Under a pool robot, water is drawn in through a slot 170 mm wide. A flexible strip ahead of the slot and another behind it keep the suction near the floor.

- The body's underside is flat, 3 mm thick and 18 mm above the pool floor.
- Six 4.6 mm holes take each strip, in a row 23 mm from the slot's edge: 22, 66 and 112 mm to each side of the middle.
- The strip hangs between that row and the slot, and should leave 2 to 5 mm above the floor.
- Leaves and small stones must push through, moving either way, and the strip must spring back.
- A worn strip is changed by hand, without tools.
- Chlorinated water, 5 to 45 °C.
- Quantity: 120,000 a year.

Changing it by hand means that the fastening has to be part of the strip. Six plugs, 4.4 mm across, are moulded on in one piece. Each has a tapered head 6.2 mm wide, which is pulled through its hole and grips behind the 3 mm floor. EPDM stretches enough for that and stands up to chlorine.

A head alone gives the hand nothing to pull. It is only 3 mm long, so its tip is still 0.8 mm short of the floor's inner face when its widest part meets the hole. Each head therefore ends in a tail 3.2 mm thick and 15 mm long, which is pulled from inside the body with the filter basket lifted out. At that moment 14 mm of the tail stands above the floor, enough for finger and thumb. Once the strip is in place, the tails end 7.5 mm below the basket.

A flange 2 mm thick lies flat against the body. From its edge on the slot's side, the blade hangs 15 mm down and so ends 3 mm above the pool floor. It thins from about 2.6 mm at the root to 1.2 mm at the tip, which keeps it upright in the stream but lets the tip give way.

The strip is 250 mm long, 40 mm past the slot at each end. Nine slits divide the blade into ten flaps, so a stone lifts one flap while the others stay down.

CAD program (FreeCAD, mm):

```python
"""Skirt. Slit strip that hangs ahead of or behind the inlet."""

import FreeCAD as App
import Part
from FreeCAD import Vector

CHASSIS_WALL = 3
SKIRT_PLUGS = (-112, -66, -22, 22, 66, 112)
SKIRT_L = 250
PLUG_D = 4.4
PLUG_TAIL = 15  # for finger and thumb; ends below the filter basket


def brick(x0, x1, y0, y1, z0, z1):
    return Part.makeBox(abs(x1 - x0), abs(y1 - y0), abs(z1 - z0), Vector(min(x0, x1), min(y0, y1), min(z0, z1)))


def plug(foot, grip, at=(0, 0)):
    """A rubber plug that is pulled through a hole by its tail."""
    x, y = at
    r = PLUG_D / 2
    stem = Part.makeCylinder(r, grip - foot, Vector(x, y, foot))
    collar = Part.makeCylinder(r + 0.9, 0.8, Vector(x, y, grip))
    taper = Part.makeCone(r + 0.9, r - 0.6, 2.2, Vector(x, y, grip + 0.8))
    tail = Part.makeCylinder(r - 0.6, PLUG_TAIL, Vector(x, y, grip + 3))
    return stem.multiFuse([collar, taper, tail])


profile = [(-6, 0), (-6, -2), (5, -2), (6.4, -15), (7.6, -15), (7.6, 0)]
points = [Vector(-SKIRT_L / 2, y, z) for y, z in profile]
skirt = Part.Face(Part.makePolygon(points + points[:1])).extrude(Vector(SKIRT_L, 0, 0))
skirt = skirt.cut([brick(x - 0.6, x + 0.6, 4, 9, -16, -5) for x in range(-100, 101, 25)])
skirt = skirt.multiFuse([plug(-1, CHASSIS_WALL, (x, 0)) for x in SKIRT_PLUGS]).removeSplitter()

result = skirt
Part.show(result)
```
